When air fails, a spring pushes a pin out under a raised arm. The arm needs something to rest on that pin.

Datum: the arm's flat side face, and the pin's axis with the arm fully raised. The pin is 10 mm across. Its tip stands 6 mm from the arm's face when out, and 16 mm when drawn back. Two M4 threads in the arm lie 13 and 23 mm above the pin's axis, in line with it.

The arm may settle by 3 mm at most. It rests with 85 N, or 280 N if the lift is driven down by mistake. It may also be raised while the pin is out, and must then pass it without help.

A proximity switch with a range of 2 mm sits 32 mm above the pin's axis, its face 13.2 mm from the arm; this inductive switch must be on when the arm is up. 400 robots a year, one each.

One small block can serve both the pin and the switch. I mill it from C45, which bears the pin's edge well and is seen by an inductive switch.

It stands 12 mm out from the arm. That leaves 1.2 mm to the switch, within its range, and 4 mm to the drawn pin. The pin when out reaches 6 mm under the block. The lower face lies 2 mm above the pin, so the arm settles by only that much.

The block is 46 mm high. Its outer face stays flat for 30 mm, past the switch. Above that it slopes back by 7 mm over 16 mm, so a rising arm meets the pin with a ramp of about 24 degrees and pushes it in.

Two M4 screws hold it, with heads sunk in the outer face below the switch's spot. Even 280 N is only 140 N of shear on each.

CAD program (CadQuery, mm):

```python
"""Lock catch. Rests on the lock pin; its ramp pushes the pin back as the arm rises.

The origin is on the arm's side face, 7 above the pin's axis with the arm fully raised; z points up, and the block stands out toward -x."""

import cadquery as cq

CLEAR = {3: 3.4, 4: 4.5, 5: 5.5, 6: 6.6, 8: 9, 10: 11}
SINK = {4: (8, 4.4), 5: (10, 5.4), 6: (11, 6.4), 8: (14, 8.4)}  # counterbores: across, deep
CATCH_T = 12
CATCH_SCREWS = (6, 16)

catch = (
    cq.Workplane("XZ")
    .polyline([(0, 0), (0, 46), (7 - CATCH_T, 46), (-CATCH_T, 30), (-CATCH_T, 0)])
    .close()
    .extrude(6, both=True)
    .copyWorkplane(cq.Workplane("ZY", origin=(-CATCH_T, 0, 0)))
    .pushPoints([(z, 0) for z in CATCH_SCREWS])
    .cboreHole(CLEAR[4], *SINK[4])
)

result = catch
```
